The main joints of a robot arm must feel a person's touch. This part carries the gear's torque to the next link and strains measurably. Heights from the link's seat:

- Link: recess 138 mm, 4 mm deep, round a 108 mm bore; eight M6 on a 124 mm circle from 22.5°; a 4 mm pin on it at 0°.
- Bearing's inner ring: 84 mm outside, face at 12 mm, eight M5 on a 72 mm circle, 10° either side of each diagonal. Its 52 mm land, from 15.3 to 18.2 mm, must be sealed against grease.
- Gear: 27 mm bore, eight M6 on a 40 mm circle, face at 25 mm on a 0.15 mm foil.
- A 24 mm cable tube through the centre.
- An amplifier on two M2.5 studs, 92 mm circle, 45° and 225°.
- Torque 281 N m lasting, 640 momentary. Tilting loads must not disturb the reading.
- 600 a year.

Torque and tilting need separate paths. The part is a 14 mm disc with a hub, and only four spokes join hub and rim. Between them the rim reaches inward as four lobes, which take the bearing's screws. Tilting loads pass from bearing to rim; the backs of the spokes lie 0.3 mm below the bearing's seat and touch nothing.

Each spoke is 16 mm wide with a 4.4 x 16.2 mm slot, which leaves two strips 5.8 mm wide that bend clearly. At 640 N m a strip carries 640 / (8 x 0.0395) = 2030 N. With an arm of 8.1 mm and a modulus of 66 mm³ that is about 250 MPa, half the yield of 7075-T6; 6061-T6 yields at about 240.

The disc is turned and the windows milled. The 84.03 mm bearing seat and the 26.97 mm gear pilot are fine-turned, since they centre the gear. A groove in the hub takes a 1.5 mm O-ring against the land.

The part in build123d (millimetres):

```python
"""Torque sensor 32. The link's seat lies at z = -5 (FRONT), so a height in the brief is z + 5."""

from collections import namedtuple
from dataclasses import dataclass
from math import cos, radians, sin
from build123d import *

GAP = 1  # between two links, closed by a seal
SEAT = 4  # depth of the recess that centres a torque sensor
SLIP = 0.04  # play of a pilot
FIT = 0.03  # play drawn for the fine-turned pilots that centre a gear; H6/g6 gives 0.012 to 0.056 at 84 mm and 0.007 to 0.033 at 27 mm
LOOSE = 0.15  # play of a pilot in a casting
EDGE = 0.4  # lead-in chamfer of turned pieces
PCB, POST, BRACKET_H = 1.6, 8, 9
PITCH = {2.5: 0.45, 3: 0.5, 4: 0.7, 5: 0.8, 6: 1, 8: 1.25}
CLEAR = {2.5: 2.7, 3: 3.4, 4: 4.5, 5: 5.5, 6: 6.6, 8: 9}
FRONT = -GAP - SEAT  # the torque sensor's outer face
BALL_W = 7
SEAL_W = 4
PLUG_L = 9
SHIELD_RIM = 1.5
LIP = 2.5
RACE_SEAT, SPOKE_RELIEF, SENSOR_EDGE = 2, 0.3, 0.3  # the bearing's seat in the torque sensor; the spokes lie deeper; lead-in of seat and pilots
GLAND_DEPTH = 1.15
GLAND_W = 2.2
KEEPER_T = 2.5
SHIM = 0.15  # friction foil between hub and gear; the rim lies bare on the link
HUB_L = 5
CODE_T = 1.8
READ_GAP = 1.3
SETTING = 1  # each code ring can slide this far from its place, to be set to the board as built
LUG_ANGLES = [22.5 + 45 * k for k in range(8)]
HUB_ANGLES = [45 * k for k in range(8)]
RACE_ANGLES = [45 + 90 * k + side for k in range(4) for side in (-10, 10)]
AMP_ANGLES = (45, 225)
LEAD_ANGLE = 270
Ribbon, Coil = namedtuple("Ribbon", "d cores"), namedtuple("Coil", "ribbon r turns")
TRUNK, POWER, CONTROL, SENSOR = Ribbon(2, 8), Ribbon(1.2, 6), Ribbon(0.8, 6), Ribbon(0.5, 7)
LANES = {"power": 305, "control": 65, "sensor": 185}  # where each passes the grommets
Stack = namedtuple("Stack", "name reader hole pcd code_d track_d pole")
ARM_STACK = Stack("arm", 65, 27, 57, 44.5, 36.7, 2)
WRIST_STACK = Stack("wrist", 54, 16, 46, 34.5, 27, 1.5)
Socket = namedtuple("Socket", "r angle height aside", defaults=(0, 0))
Stage = namedtuple("Stage", "name d sockets")
SHOULDER_STAGE = Stage("shoulder", 100, {"bore power": Socket(37, 130, 21), "bore control": Socket(34, 175, 9), "sensor": Socket(21, 20, 7), "motor": Socket(41.5, LEAD_ANGLE, 20),
                                         "brake": Socket(43, 240, 7), "trunk": Socket(37, 52, 21), "side power": Socket(42, -14), "second power": Socket(42, 14), "side control": Socket(43, -41)})
WRIST_STAGE = Stage("wrist", 66, {"bore power": Socket(22, 126, 12, 3.8), "bore control": Socket(25.5, 175, 9, 4.9), "sensor": Socket(14, 25, 7), "motor": Socket(26.5, LEAD_ANGLE),
                                  "brake": Socket(27, 235, 7), "side power": Socket(24, 3), "side control": Socket(25, 49)})


@dataclass(frozen=True)
class Drive:
    size: int  # of the strain wave gear
    ratio: int
    stack: Stack
    stage: Stage
    ring_d: float  # toothed ring, gear case and crossed roller bearing
    ring_pcd: float
    ring_w: float
    bolt: int
    tie: int  # the four screws that keep the cartridge together
    dowel: int
    case_w: float
    case_pilot: float
    cup_d: float
    race_bore: float
    race_pcd: float
    race_bolt: int
    race_split: float
    race_w: float
    sensor_d: float
    sensor_t: float
    lug_pcd: float
    lug: int
    throat: float  # bore of the link that the sensor is screwed to
    hub_d: float
    hub_pcd: float
    spoke_w: float
    slit_w: float
    amp_r: float
    flange_t: float
    bulkhead_t: float
    notch: float  # depth of the leads' way through the bulkhead, which is 2 wider than that
    stator_d: float
    stator_bore: float
    stator_l: float
    turns: float
    motor_d: float
    journal: float
    snap: tuple  # the SW snap ring for this journal: thickness, radial width, groove diameter
    seal_d: float
    shaft_bore: float
    flat: float
    tube_d: float
    tube_seal: tuple  # outer diameter, width
    bush_d: float
    brake_l: float
    brake_pcd: float
    coils: tuple  # of the power, control and sensor leads
    phase_d: float  # a core of the motor's lead
    screws: tuple  # lengths: lug, hub, race, tie, mount
    motor: str
    brake: str
    grams: tuple  # stator core, winding, rotor, brake magnet
    torque: tuple  # N m: lasting (motor x ratio x 0.75, or the gear's own limit if lower) and the controller's peak
    second_row: float = 0  # what a second row of rollers adds to the bearing; all behind it moves back by as much

    label = property(lambda d: f"{d.size} long" if d.second_row else f"{d.size}")
    sensor_back = property(lambda d: FRONT + d.sensor_t)
    race_front = property(lambda d: d.sensor_back - RACE_SEAT)
    race_z = property(lambda d: d.sensor_back + 1)
    case_z = property(lambda d: d.race_z + d.race_w + d.second_row)
    hub_back = property(lambda d: d.case_z - 6)
    ring_z = property(lambda d: d.case_z + d.case_w)
    flange_z = property(lambda d: d.ring_z + d.ring_w)
    bulkhead_z = property(lambda d: d.flange_z + d.flange_t)
    flange_front = property(lambda d: d.flange_z + SHIM)
    flange_back = property(lambda d: d.bulkhead_z - SHIM)
    bulkhead_back = property(lambda d: d.bulkhead_z + d.bulkhead_t)
    tie_seat = property(lambda d: d.flange_back - d.tie - 0.3)
    seal_z = property(lambda d: d.flange_z - LIP)
    cam_z = property(lambda d: d.ring_z + 1)
    cam_back = property(lambda d: d.seal_z - 1)
    nose_z = property(lambda d: d.cam_z - HUB_L)
    tube_seal_z = property(lambda d: d.nose_z - 1 - d.tube_seal[1])
    ball_z = property(lambda d: d.seal_z + SEAL_W + 2)
    floor_z = property(lambda d: d.ball_z + BALL_W)
    stator_z = property(lambda d: d.floor_z + KEEPER_T + 1 + d.turns)
    plug_z = property(lambda d: d.stator_z + d.stator_l + d.turns + 2)
    lead_z = property(lambda d: d.plug_z - 4)
    brake_z = property(lambda d: d.plug_z + PLUG_L + SHIELD_RIM)
    brake_back = property(lambda d: d.brake_z + d.brake_l)
    reader_z = property(lambda d: d.brake_back + POST)
    motor_code_z = property(lambda d: d.reader_z - READ_GAP - CODE_T)
    shaft_end = property(lambda d: d.motor_code_z - SETTING)
    code_z = property(lambda d: d.reader_z + PCB + READ_GAP)
    board_z = property(lambda d: d.reader_z + PCB + POST)
    board_top = property(lambda d: d.board_z + PCB)
    grommet_z = property(lambda d: d.board_top + BRACKET_H - GROMMET_L)
    coil = property(lambda d: dict(zip(LANES, d.coils)))
    ball_d = property(lambda d: d.journal + 12)
    end_d = property(lambda d: d.journal - 1)
    rotor_bore = property(lambda d: d.journal + 2)
    pilot = property(lambda d: d.motor_d + 1)
    hub_bolt = property(lambda d: d.bolt + 1)
    tube_seat = property(lambda d: d.tube_d - 1)
    tube_bore = property(lambda d: d.tube_d - 3)


LARGE = Drive(size=32, ratio=160, stack=ARM_STACK, stage=SHOULDER_STAGE, ring_d=110, ring_pcd=100, ring_w=18, bolt=5, tie=4, dowel=4, case_w=17, case_pilot=90, cup_d=82,
              race_bore=62, race_pcd=72, race_bolt=5, race_split=85, race_w=16, sensor_d=138, sensor_t=14, lug_pcd=124, lug=6, throat=108, hub_d=52, hub_pcd=40,
              spoke_w=16, slit_w=4.4, amp_r=46, flange_t=8, bulkhead_t=10, notch=12, stator_d=85, stator_bore=55, stator_l=42, turns=5, motor_d=90,
              journal=35, snap=(1.5, 2.3, 34), seal_d=42, shaft_bore=26.5, flat=1, tube_d=25, tube_seal=(32, 4), bush_d=28, brake_l=22, brake_pcd=74, phase_d=2.2,
              coils=(Coil(TRUNK, 8.4, 8), Coil(CONTROL, 5.2, 13), Coil(SENSOR, 3.4, 20)),
              screws=(25, 35, 25, 45, 60), motor="48 V 650 W 2.35 Nm, peak 7 Nm", brake="48 V 4 Nm", grams=(710, 300, 390, 620), torque=(281, 350))
SMALL = Drive(size=20, ratio=120, stack=WRIST_STACK, stage=WRIST_STAGE, ring_d=70, ring_pcd=62, ring_w=12, bolt=3, tie=3, dowel=3, case_w=10.5, case_pilot=56, cup_d=51,
              race_bore=38, race_pcd=45, race_bolt=3, race_split=53, race_w=11, sensor_d=83, sensor_t=8, lug_pcd=76.5, lug=3, throat=68, hub_d=32, hub_pcd=23.5,
              spoke_w=10, slit_w=3.4, amp_r=28.5, flange_t=6, bulkhead_t=6, notch=7, stator_d=50, stator_bore=33, stator_l=22, turns=3, motor_d=55,
              journal=20, snap=(1.2, 1.75, 19.2), seal_d=26, shaft_bore=15, flat=0.6, tube_d=14, tube_seal=(20, 3), bush_d=16, brake_l=14, brake_pcd=42, phase_d=1.2,
              coils=(Coil(POWER, 4.3, 13), Coil(CONTROL, 2.8, 20), Coil(SENSOR, 1.9, 29)),
              screws=(14, 20, 16, 30, 40), motor="48 V 200 W 0.44 Nm, peak 1.3 Nm", brake="48 V 0.5 Nm", grams=(120, 65, 67, 130), torque=(39, 50))
GROMMET_L = 5
Z = Vector(0, 0, 1)


def frame(origin, z, x=None):
    return Location(Plane(origin, x_dir=x, z_dir=z))


def polar(r, angle, z=0):
    return Vector(r * cos(radians(angle)), r * sin(radians(angle)), z)


def circle_of(pcd, angles, z=0):
    return [polar(pcd / 2, a, z) for a in angles]


Steps = namedtuple("Steps", "outer inner end")


def contour(steps, edge=EDGE):
    """(radius, z) round the half section, every outer corner chamfered."""
    def side(rows):
        ends = [z for _, z in rows[1:]] + [steps.end]
        return [Vector(d / 2, z) for (d, start), end in zip(rows, ends) for z in (start, end)]
    corners, points = side(steps.outer) + side(steps.inner)[::-1], []
    for before, at, after in zip(corners[-1:] + corners, corners, corners[1:] + corners[:1]):
        a, b = at - before, after - at
        c = min(edge, 0.4 * a.length, 0.4 * b.length)
        points += [at - a.normalized() * c, at + b.normalized() * c] if c and at.X and a.cross(b).Z > 0 else [at]
    return [(p.X, p.Y) for p in points]


def section(points):
    with BuildSketch(Plane.XZ) as half:
        with BuildLine():
            Polyline(*points, close=True)
        make_face()
    return half.sketch


def ring_section(outer, inner, start, end, edge=0):
    return section(contour(Steps([(outer, start)], [(inner, start)], end), edge))


Drilling = namedtuple("Drilling", "at along d depth tap length sink ream flat pitch", defaults=(0, 0, 0, 0, False, 0))


def tapped(at, along, m, thread, pitch=0):
    pitch = pitch or PITCH[m]
    return Drilling(at, along, round(m - pitch, 2), thread + 2.5 * pitch, m, thread, pitch=pitch)


def reamed(at, along, d, depth):
    return Drilling(at, along, round(d) - 0.2, depth + 0.7, length=depth, ream=d)


def cutters(holes):
    solids = []
    for h in holes:
        r, sized = h.d / 2, (h.tap or h.ream) / 2
        wall = [(sized, -0.6), (sized, h.length), (r, h.length)] if sized else [(r, -0.6)]
        if h.sink:
            wall = [(h.sink / 2 + 0.6, -0.6), (r, h.sink / 2 - r)]
        with BuildPart() as cutter:
            revolve(section([(0, -0.6), *wall, (r, h.depth), (0, h.depth)]), Axis.Z)
        solids.append(frame(h.at, h.along) * cutter.part)
    return solids


def sensor_steps(d):
    """Disc, hub, and the pilot of the flexspline."""
    return Steps([(d.sensor_d - LOOSE, FRONT), (d.hub_d - 0.2, d.sensor_back), (d.tube_d + 2 - FIT, d.hub_back - SHIM)], [(d.tube_seat + SLIP, FRONT)], d.hub_back + LIP)


def race_seat(d):
    """(radius, z) from the lead-in to the floor of the seat that centres the sensor on the bearing's inner ring."""
    r = (d.race_split - 1 + FIT) / 2
    return [(r + SENSOR_EDGE, d.sensor_back), (r, d.sensor_back - SENSOR_EDGE), (r, d.race_front)]


def hub_groove(d):
    """The O-ring's groove: floor diameter, from and to."""
    return d.hub_d - 2 * GLAND_DEPTH, d.sensor_back + 1.5, d.sensor_back + 1.5 + GLAND_W


def sensor_windows(d):
    """Four L-shaped slots that free the slotted spokes; between them the rim keeps four broad lobes for the bearing."""
    rim, hub, beside = d.throat / 2 - 1, d.hub_d / 2, d.spoke_w + 2 * d.slit_w + 1
    with BuildSketch() as lobes:
        Circle(rim + 3)
        Circle(hub + d.slit_w, mode=Mode.SUBTRACT)
        for turn in (0, 90):
            Rectangle(2 * d.throat, beside, rotation=turn, mode=Mode.SUBTRACT)
    with BuildSketch(Plane.XY.offset(FRONT)) as windows:
        Circle(rim)
        Circle(hub, mode=Mode.SUBTRACT)
        for turn in (0, 90):
            Rectangle(d.throat, d.spoke_w, rotation=turn, mode=Mode.SUBTRACT)
        add(lobes.sketch, mode=Mode.SUBTRACT)
        fillet(windows.vertices(), d.slit_w / 2)
        with PolarLocations((rim + hub) / 2, 4):
            SlotOverall(0.6 * (rim - hub), d.slit_w)
    return windows.sketch


def spoke_reliefs(d):
    """The spokes' backs are sunk, so that they touch neither the bearing's face nor its rim."""
    with BuildSketch() as bands:
        for turn in (0, 90):
            Rectangle(d.throat, d.spoke_w + 2 * d.slit_w, rotation=turn)
    with BuildSketch(Plane.XY.offset(d.race_front - SPOKE_RELIEF)) as reliefs:
        Circle(d.race_split / 2 + 1)
        Circle(d.race_bore / 2 - 1, mode=Mode.SUBTRACT)
        add(bands.sketch, mode=Mode.INTERSECT)
        fillet(reliefs.vertices(), 3)
    return reliefs.sketch


def sensor_holes(d):
    through = d.sensor_t + 1
    return ([Drilling(p, Z, CLEAR[d.lug], through) for p in circle_of(d.lug_pcd, LUG_ANGLES, FRONT)]
            + [Drilling(p, Z, CLEAR[d.race_bolt], through) for p in circle_of(d.race_pcd, RACE_ANGLES, FRONT)]
            + [Drilling(p, Z, CLEAR[d.hub_bolt], d.hub_back - FRONT + 1) for p in circle_of(d.hub_pcd, HUB_ANGLES, FRONT)]
            + [reamed(p, Z, d.dowel + 0.05, through) for p in circle_of(d.lug_pcd, (0, 180), FRONT)]
            + [tapped(p, Z, 2.5, 9 if d.size == SMALL.size else 6) for p in circle_of(2 * d.amp_r, AMP_ANGLES, FRONT)])


d = LARGE

hub = sensor_steps(d).outer[1][0] / 2
with BuildPart() as sensor:
    revolve(section(contour(sensor_steps(d), SENSOR_EDGE)), Axis.Z)
    revolve(section([*race_seat(d), (hub, d.race_front), (hub, d.sensor_back)]), Axis.Z, mode=Mode.SUBTRACT)
    extrude(spoke_reliefs(d), RACE_SEAT + SPOKE_RELIEF, mode=Mode.SUBTRACT)
    revolve(ring_section(d.hub_d, *hub_groove(d)), Axis.Z, mode=Mode.SUBTRACT)
    extrude(sensor_windows(d), d.sensor_t, mode=Mode.SUBTRACT)
    add(cutters(sensor_holes(d)), mode=Mode.SUBTRACT)

result = sensor.part
```
